The front left arm of a folding drone needs its moving tube, 31.75 mm outside, with a speed controller and a rotor motor clamped along it. Let x run outward from the hinge pin and z along the pin: the hinge's socket holds the tube from x = 22 to 50, with M2.5 screws at 30 and 42, four round each, on the y and z directions; the controller sits on top, centred at x = 256, and takes in two 6 mm leads and one of 3 mm from inside the tube, through a silicone liner, 18 mm outside, that is glued into the tube's wall; the motor's axis is at 406, with room for the tube up to 442. Controller and motor must stand plumb although the pin leans, so that straight down lies 1.5 degrees from -z toward +y, and their clamps have M3 screw holes underneath at x = 218 and 389; the rotor lifts 320 N at most, and 150 tubes are needed a year.

Just outside the socket the moment is 320 N x 356 mm = 114 N m. With a 2.4 mm wall in 6061-T6 that is 75 MPa, against 240 at yield, and the wall is thick enough to tap.

The tube is sawn to 420 mm, from x = 22 to 442, then drilled, tapped and anodised. Eight M2.5 holes match the socket.

The leads, kept off the edge by the liner, leave through an 18 mm hole on top at x = 256. It takes away about half the section modulus there, but the moment is down to 48 N m, so the nominal stress is only about 60 MPa.

Two M3 holes underneath, at 218 and 389 mm, lie 1.5 degrees toward +y. Once the clamps' screws are in them, controller and motor stand plumb without a jig. That angle makes the tube one-handed: it fits only this arm.

The model, in CadQuery:

```python
"""Mirrored front outer tube."""

import cadquery as cq

TUBE_D, TUBE_WALL = 31.75, 2.4
ROTOR_STATION = 808
PIN_STATION = 402
HINGE_ROLL = 1.5  # lifts the folded front rotors over the rear ones
TUBE_OVERRUN, LEAD_HOLE_D = 36, 18
CLOCK_SCREW = 3  # countersunk through a clamp into its tube
SOCKET_SCREW = 2.5
TONGUE_SEAT = 22
TONGUE_SCREWS = (30, 42)
ESC_BACK = 150
ESC_CLAMPS = 38
MOUNT_CLAMPS = 17


def wall_holes(stations, diameter, depth, turn=0):
    """Cutters into the top of the tube at each station, turned about its axis."""
    return (
        cq.Workplane("XY", origin=(0, 0, TUBE_D / 2))
        .pushPoints([(x, 0) for x in stations])
        .circle(diameter / 2)
        .extrude(-depth)
        .rotate((0, 0, 0), (1, 0, 0), turn)
    )


reach = ROTOR_STATION - PIN_STATION

arm = (
    cq.Workplane("YZ", origin=(TONGUE_SEAT, 0, 0))
    .circle(TUBE_D / 2)
    .circle(TUBE_D / 2 - TUBE_WALL)
    .extrude(reach + TUBE_OVERRUN - TONGUE_SEAT)
)

# Four screws round a socket at each station
for turn in (0, 90, 180, 270):
    arm = arm.cut(wall_holes(TONGUE_SCREWS, SOCKET_SCREW, 5, turn))

# The holes under an outer tube that stand the controller and the motor upright
outer_clocks = (reach - ESC_BACK - ESC_CLAMPS, reach - MOUNT_CLAMPS)
arm = arm.cut(wall_holes(outer_clocks, CLOCK_SCREW, 5, 180 + HINGE_ROLL))

arm = arm.cut(wall_holes([reach - ESC_BACK], LEAD_HOLE_D, 10))

result = arm
```
